A motorised welding head hangs beside the beam of a welding rig. One part must join the two; 200 are needed a year.

Datum: the middle of four tapped M8 holes in the head's flat, upright back, 100 mm across by 60 mm high.

- The beam's face is upright and square to the head's back, 196 mm to one side of the datum. It has the same four-hole M8 pattern, centred 86 mm behind the head's back and level with the datum.
- Load: 245 N down, 210 mm in front of the head's back, plus the head's 130 N about 100 mm in front.
- Two 5 mm stiffening plates will be welded across the inside corner, level, with their outer faces 92 mm apart. Leave room for their welds.
- M8 cap screws, heads 13 mm across, are fitted from inside the corner.
- Workshop air, spatter, rough handling.

Two faces at right angles, each with four holes, make an angle plate. I laser-cut it from 5 mm mild steel with every hole in the flat, and bend it once, at 6 mm inside radius. A milled angle would waste most of its block.

The legs are 260 and 150 mm long, which leaves 14 mm from the outer holes to the ends. The nearest hole's edge is about 20 mm from the bend, so it stays round.

The load twists the long leg by 245 × 210 + 130 × 100 = 64,000 N mm. Alone, the flat leg would turn about 1.5° between the head's screws and the corner; the welded stiffeners are there to stop that. The height of 104 mm leaves 6 mm outside each of them for a fillet weld.

A 66 x 44 mm window between each set of holes saves weight where little load passes. Paint follows welding.

The model, in FreeCAD:

```python
"""Beam bracket. Its origin lies in the middle of the four screws on the head's back."""

import FreeCAD as App
import Part
from FreeCAD import Vector

CLEAR = {3: 3.4, 4: 4.5, 5: 5.5, 6: 6.6, 8: 9}  # ISO 273, medium
BEAM_PATTERN = (100, 60)  # four M8
BRACKET_T, BRACKET_R, BRACKET_H, BRACKET_START, BEAM_Y, BRACKET_REACH = 5, 6, 104, -64, 196, 150
BEAM_HOLES_X, BRACKET_WINDOW, BRACKET_WINDOW_R = 86, (66, 44), 10


def bent(points, t, r):
    """The section of a sheet that follows the points on its outside, with inside radius r."""
    start, corner, end = points  # one square bend
    a = (start - corner).normalize()
    b = (end - corner).normalize()
    middle = (a + b).normalize()
    centre = corner + (a + b) * (r + t)
    edges = [
        Part.LineSegment(start, centre - b * (r + t)),
        Part.Arc(centre - b * (r + t), centre - middle * (r + t), centre - a * (r + t)),
        Part.LineSegment(centre - a * (r + t), end),
        Part.LineSegment(end, end + a * t),
        Part.LineSegment(end + a * t, centre - a * r),
        Part.Arc(centre - a * r, centre - middle * r, centre - b * r),
        Part.LineSegment(centre - b * r, start + b * t),
        Part.LineSegment(start + b * t, start),
    ]
    return Part.Face(Part.Wire([e.toShape() for e in edges]))


z = -BRACKET_H / 2
section = bent([Vector(BRACKET_REACH, BEAM_Y, z), Vector(0, BEAM_Y, z), Vector(0, BRACKET_START, z)], BRACKET_T, BRACKET_R)
bracket = section.extrude(Vector(0, 0, BRACKET_H))

# The window and its four screw holes, drawn in XY
width, height = BRACKET_WINDOW
window = Part.makeBox(width, height, BRACKET_T, Vector(-width / 2, -height / 2, 0))
window = window.makeFillet(BRACKET_WINDOW_R, [e for e in window.Edges if e.BoundBox.ZLength > BRACKET_T / 2])
openings = [window]
for x in (-BEAM_PATTERN[0] / 2, BEAM_PATTERN[0] / 2):
    for y in (-BEAM_PATTERN[1] / 2, BEAM_PATTERN[1] / 2):
        openings.append(Part.makeCylinder(CLEAR[8] / 2, BRACKET_T, Vector(x, y, 0)))

for face in (
    App.Placement(Vector(0, 0, 0), App.Rotation(Vector(1, 1, 1), 120)),
    App.Placement(Vector(BEAM_HOLES_X, BEAM_Y, 0), App.Rotation(Vector(1, 0, 0), 90)),
):
    for opening in openings:
        bracket = bracket.cut(opening.transformed(face.toMatrix()))

result = bracket
Part.show(result)
```
